A 20 kg robot arm with a 6 kg load has to be fixed to a slotted bench that offers M8 slot nuts at the corners of a 160 mm square, and this part joins the two. The arm's round foot, 148 mm across and centred on that square, has four M8 × 20 screws on a 132 mm circle, in line with the square's corners, each with 12 mm of its length taken up by foot and washer; two 6 × 12 mm dowels on the same circle, midway between screws and opposite each other, locate it and may stand up to 7 mm into the foot. Expect 217 N m of tipping and as much twist, 16 mm washers under the bench screws, occasional splashes, at most 250 × 250 mm of bench, and 1,000 pieces a year.

Two hole patterns must share one flat piece, so this is a plate milled from 6061-T6 tooling plate and anodised against splashes.

The foot screws reach 8 mm below the foot. A 10 mm plate gives them that whole length as thread, one screw diameter, and keeps their tips 2 mm clear of the bench. Tipping about the foot's rim pulls the far screws with up to 1 kN each, which such a thread carries easily.

At 200 mm square, the plate has 20 mm from each bench hole's centre to the edge, so the 16 mm washers sit fully on metal. These holes are 9 mm, which leaves play for placing the slot nuts.

The dowel holes are 6 mm and stop at 7 mm depth. The pins therefore can't drop through, and 5 mm of each stands up for the foot. Corners are rounded to 6 mm and the upper edge is chamfered 0.5 mm for the hands that lift it.

The part in CadQuery (millimetres):

```python
"""Table plate."""

import cadquery as cq

CLEARANCE = {2.5: 2.9, 3: 3.4, 4: 4.5, 5: 5.5, 6: 6.6, 8: 9}
LEAD_IN = 0.5
PLATE_SIDE, PLATE_HEIGHT, PLATE_CORNER, TABLE_PITCH = 200, 10, 6, 160
FOOT_CIRCLE_R = 66
FOOT_SCREW = 8
FOOT_DOWEL = 6
FOOT_DOWEL_DEPTH = 7


def make_table_plate():
    return (
        cq.Workplane("XY")
        .box(PLATE_SIDE, PLATE_SIDE, PLATE_HEIGHT, centered=(True, True, False))
        .edges("|Z")
        .fillet(PLATE_CORNER)
        .faces(">Z")
        .edges()
        .chamfer(LEAD_IN)
        .faces(">Z")
        .workplane()
        .rarray(TABLE_PITCH, TABLE_PITCH, 2, 2)
        .hole(CLEARANCE[FOOT_SCREW])
        .faces(">Z")
        .workplane()
        .polarArray(FOOT_CIRCLE_R, 45, 360, 4)
        .hole(FOOT_SCREW)
        .faces(">Z")
        .workplane()
        .polarArray(FOOT_CIRCLE_R, 90, 360, 2)
        .hole(FOOT_DOWEL, FOOT_DOWEL_DEPTH)
    )


result = make_table_plate()
```
